A cover closes the rear end of a servo motor over its encoder and holds the signal receptacle. Its datum is the flat carrier face that it closes on, with a 72.92 mm spigot 4.5 mm long and M3 threads on a 90 mm circle at 37 degrees from the horizontal, anticlockwise as seen from the motor's shaft end, and every quarter turn. Four M4 screw heads, 7 mm across, stand on that face on the same circle, 16 degrees further round, and must stay reachable. Inside, a 63 mm board with plug and wires reaches back to 26.4 mm. The receptacle points up, 17.5 mm behind the face; its 24 mm square flange sits 41 mm above the axis, with M2.5 screws 18 mm apart, a 15 mm O-ring, and a back 13.6 mm across. The motor's length leaves the cover a depth of 30 mm. It meets coolant, knocks in transport and 1 m of water; the yearly number is 20,000.

The cover has to take knocks and hold a connector, so it is a closed A380 die casting with walls of at least 3 mm. One side core forms the receptacle's hole; the mouth is turned and the receptacle's pad milled.

It is 30 mm deep with a 3 mm end, so the inside reaches 27 mm and clears the wires by 0.6. The mouth is bored to 73 mm for the spigot, with a chamfer that leads the O-ring in.

A pad thickens the top to about 9 mm. The M2.5 holes need 7.3 with their drill points, so they stay blind and can't leak. A counterbore 1.2 mm deep seats the O-ring.

The eight-sided flange is 6 mm thick and takes four M3 screws. Notches 8.5 mm wide pass the M4 heads, so the encoder stays mounted when its cover is off.

CAD program (FreeCAD, mm):

```python
"""Encoder cover. Origin on its open face."""

import math
import FreeCAD as App
import Part
from FreeCAD import Vector

STOCK = 0.5
BORE_STOCK = 0.3
DRAFT = 1.5  # outside of the die castings
PIN_DRAFT = 2  # deep cored holes
CAST_R, ROOT_R = 1.5, 0.8  # inside corners of castings, and the roots of their ribs and bosses
LEAD_IN = 0.5
DRILL_POINT = 140  # carbide drills
PITCH = {2.5: 0.45, 3: 0.5, 4: 0.7, 5: 0.8}  # metric coarse threads
CLEAR = {2.5: 2.7, 3: 3.4, 4: 4.5, 5: 5.5}  # their clearance holes
CORD = 1.5
GROOVE_DEEP = 1.2
FRONT_L, FRAME_L, REAR_L, ENCODER_L = 17.5, 80, 27, 38
Z_FRAME = -FRONT_L - FRAME_L
Z_REAR = Z_FRAME - REAR_L
EDGE_R = 1
BASE_T, COVER_FLANGE_T, OCTAGON, OCTAGON_CUT = 8, 6, 82, 12.5
Z_COVER = Z_REAR - BASE_T
COVER_L = ENCODER_L - BASE_T
COVER_D, COVER_R, COVER_WALL, COVER_BORE = 80, 3, 3, 73
ENCODER_PCD = 90
BASE_SCREW_ANGLE = 53
COVER_SCREW_ANGLE = 37
COVER_NOTCH_W = 8.5
COVER_M = 3  # thread of the cover's screws
PAD_W, PAD_IN, PAD_HOLE = 25, 32, 14
BASE_RIM_L = 4.5
SIGNAL_X = -150
SIGNAL_PITCH = 18
SIGNAL_TAP = 6.2
SIGNAL_RING = 15  # O-ring under the flange
ORIGIN, UP = Vector(0, 0, 0), Vector(0, 0, 1)


def polar(radius, angle):
    return radius * math.cos(math.radians(angle)), radius * math.sin(math.radians(angle))


def bolt_circle(pcd, first, count=4):
    return [polar(pcd / 2, first + k * 360 / count) for k in range(count)]


def corners(along, across, x=0):
    return [(x + i * along / 2, j * across / 2) for i, j in ((1, 1), (-1, 1), (-1, -1), (1, -1))]


def lean(depth, angle):
    """How far a drafted wall moves in over that depth."""
    return abs(depth) * math.tan(math.radians(angle))


COVER_HOLES = bolt_circle(ENCODER_PCD, COVER_SCREW_ANGLE)
SIGNAL_HOLES = corners(SIGNAL_PITCH, SIGNAL_PITCH)


def outline(points):
    """A closed wire from corners (point, fillet)."""
    bends = []
    for k, (point, radius) in enumerate(points):
        if not radius:
            bends.append((point, None, point))
            continue
        back = (points[k - 1][0] - point).normalize()
        ahead = (points[(k + 1) % len(points)][0] - point).normalize()
        half = back.getAngle(ahead) / 2
        reach = radius / math.tan(half)
        middle = point + (back + ahead).normalize() * (radius / math.sin(half) - radius)
        bends.append((point + back * reach, middle, point + ahead * reach))
    edges = []
    for k, (start, middle, end) in enumerate(bends):
        edges.append(Part.LineSegment(bends[k - 1][2], start).toShape())
        if middle is not None:
            edges.append(Part.Arc(start, middle, end).toShape())
    return Part.Wire(edges)


def half_section(*points):
    """A face to revolve about z, from corners (r, z) or (r, z, fillet)."""
    return Part.Face(outline([(Vector(p[0], 0, p[1]), p[2] if len(p) == 3 else 0) for p in points]))


def drafted(profile, z, height, angle):
    """The profile, raised from level z by height (or sunk, if that is negative), narrowing by the draft angle.

    profile(inset, z) gives its wire on level z, moved in by the inset.
    """
    return Part.makeLoft([profile(0, z), profile(lean(height, angle), z + height)], True, True)


def tap_drill(m, thread):
    """Diameter and full depth of the drilled hole under a thread of that length."""
    return m - PITCH[m], thread + 1.7 * PITCH[m]


def blind_hole(d, deep, drill_d, drill_deep):
    """A finished hole that goes down from z = 0, with the drill's end below it."""
    tip = drill_deep + drill_d / 2 / math.tan(math.radians(DRILL_POINT / 2))
    section = half_section((0, 0), (d / 2, 0), (d / 2, -deep), (drill_d / 2, -deep), (drill_d / 2, -drill_deep), (0, -tip))
    return section.revolve(ORIGIN, UP, 360)


def tapped_hole(m, thread):
    return blind_hole(m, thread, *tap_drill(m, thread))


def top_side(height):
    """The upper side of a housing piece: x across, y toward the rear."""
    return App.Placement(Vector(0, height, 0), App.Rotation(Vector(1, 0, 0), -90))


def ring_seat(bore):
    """A flat counterbore under z = 0 for an O-ring of that bore."""
    return Part.makeCylinder(bore / 2 + CORD, GROOVE_DEEP, Vector(0, 0, -GROOVE_DEEP))


def notch(inset, z):
    """A round-ended notch on the +x side, open outward. It widens by the inset."""
    x, far, half = ENCODER_PCD / 2, ENCODER_PCD / 2 + 2 * COVER_NOTCH_W, COVER_NOTCH_W / 2 + inset
    a, b = Vector(x, half, z), Vector(x, -half, z)
    c, d = Vector(far, -half, z), Vector(far, half, z)
    return Part.Wire([
        Part.Arc(a, Vector(x - half, 0, z), b).toShape(),
        Part.LineSegment(b, c).toShape(),
        Part.LineSegment(c, d).toShape(),
        Part.LineSegment(d, a).toShape(),
    ])


def octagon(inset, z):
    a = OCTAGON / 2 - inset
    b = OCTAGON / 2 - OCTAGON_CUT - inset * math.tan(math.radians(22.5))
    points = [(a, -b), (a, b), (b, a), (-b, a), (-a, b), (-a, -b), (-b, -a), (b, -a)]
    return outline([(Vector(x, y, z), EDGE_R - inset) for x, y in points])


def rectangle(width, low, length, radius=0):
    """The profile of a pad that starts at y = low."""
    def profile(inset, z):
        x, y1, y2 = width / 2 - inset, low + inset, low + length - inset
        r = radius - inset if radius else 0
        return outline([(Vector(*p, z), r) for p in ((-x, y1), (x, y1), (x, y2), (-x, y2))])
    return profile


COVER_SEAT = [(COVER_BORE / 2 + LEAD_IN, 0), (COVER_BORE / 2, -LEAD_IN), (COVER_BORE / 2, -BASE_RIM_L - LEAD_IN)]
PAD_CENTRE = (0, Z_COVER - SIGNAL_X)  # on the top side


def is_root(edge):
    """Whether the edge is an inside corner between the casting's flange, cover and pad."""
    root = COVER_D / 2 - lean(COVER_FLANGE_T, DRAFT)
    if all(abs(math.hypot(v.X, v.Y) - root) < 0.01 and abs(v.Z + COVER_FLANGE_T) < 0.01 for v in edge.Vertexes):
        return True  # around the cover, under the flange
    c = edge.CenterOfMass
    beside_pad = c.y > 0 and abs(abs(c.x) - PAD_W / 2) < 0.5 and -COVER_L + 0.1 < c.z < 0
    # below the flange, the pad's own rounded corners lie further out
    return beside_pad and (c.z > -COVER_FLANGE_T - 0.1 or c.y < COVER_D / 2)


def encoder_cover_casting():
    """Parted on its open face."""
    inside, floor, seat_end = COVER_BORE / 2 - BORE_STOCK, COVER_WALL - COVER_L, COVER_SEAT[-1][1] - LEAD_IN
    flange = drafted(octagon, STOCK, -COVER_FLANGE_T - STOCK, DRAFT)
    gap = drafted(notch, STOCK, -COVER_FLANGE_T - STOCK, DRAFT)
    for k in range(4):
        flange = flange.cut(gap.rotated(ORIGIN, UP, BASE_SCREW_ANGLE + 90 * k))
    pad = rectangle(PAD_W + lean(COVER_L, DRAFT), PAD_IN - 2, OCTAGON / 2 - PAD_IN + 2.3 + lean(COVER_L, DRAFT), EDGE_R + 0.5)
    inner_pad = rectangle(PAD_W - 1, PAD_IN - lean(floor - seat_end, DRAFT), COVER_D / 2 - PAD_IN - 1)

    body = half_section((0, 0), (COVER_D / 2, 0), (COVER_D / 2 - lean(COVER_L, DRAFT), -COVER_L, COVER_R), (0, -COVER_L))
    cover = flange.fuse(body.revolve(ORIGIN, UP, 360)).removeSplitter()
    cover = cover.fuse(drafted(pad, STOCK, -COVER_L - STOCK, DRAFT)).removeSplitter()
    cover = cover.makeFillet(ROOT_R, [e for e in cover.Edges if is_root(e)])
    core = half_section((0, STOCK), (inside, STOCK), (inside - lean(floor, PIN_DRAFT), floor, CAST_R), (0, floor))
    cover = cover.cut(core.revolve(ORIGIN, UP, 360))
    return cover.fuse(drafted(inner_pad, floor - 1, seat_end - floor + 1, PIN_DRAFT)).removeSplitter()


cover = encoder_cover_casting()
seat = half_section((0, 1), (OCTAGON, 1), (OCTAGON, 0), *COVER_SEAT, (0, COVER_SEAT[-1][1]))
cover = cover.cut(seat.revolve(ORIGIN, UP, 360))

pad_centre = Vector(*PAD_CENTRE, 0)
pad_depth = OCTAGON / 2 - PAD_IN + 2
top_cuts = [
    Part.makeBox(OCTAGON, OCTAGON, 2, Vector(-OCTAGON / 2, -OCTAGON / 2, 0)),
    Part.makeCylinder(PAD_HOLE / 2, pad_depth, pad_centre - Vector(0, 0, pad_depth)),
    ring_seat(SIGNAL_RING).translated(pad_centre),
]
for x, y in SIGNAL_HOLES:
    top_cuts.append(tapped_hole(2.5, SIGNAL_TAP).translated(pad_centre + Vector(x, y, 0)))
for tool in top_cuts:
    cover = cover.cut(tool.transformed(top_side(OCTAGON / 2).toMatrix()))

for x, y in COVER_HOLES:
    cover = cover.cut(Part.makeCylinder(CLEAR[COVER_M] / 2, COVER_L + 2, Vector(x, y, -COVER_L - 1)))

result = cover.removeSplitter()
Part.show(result)
```
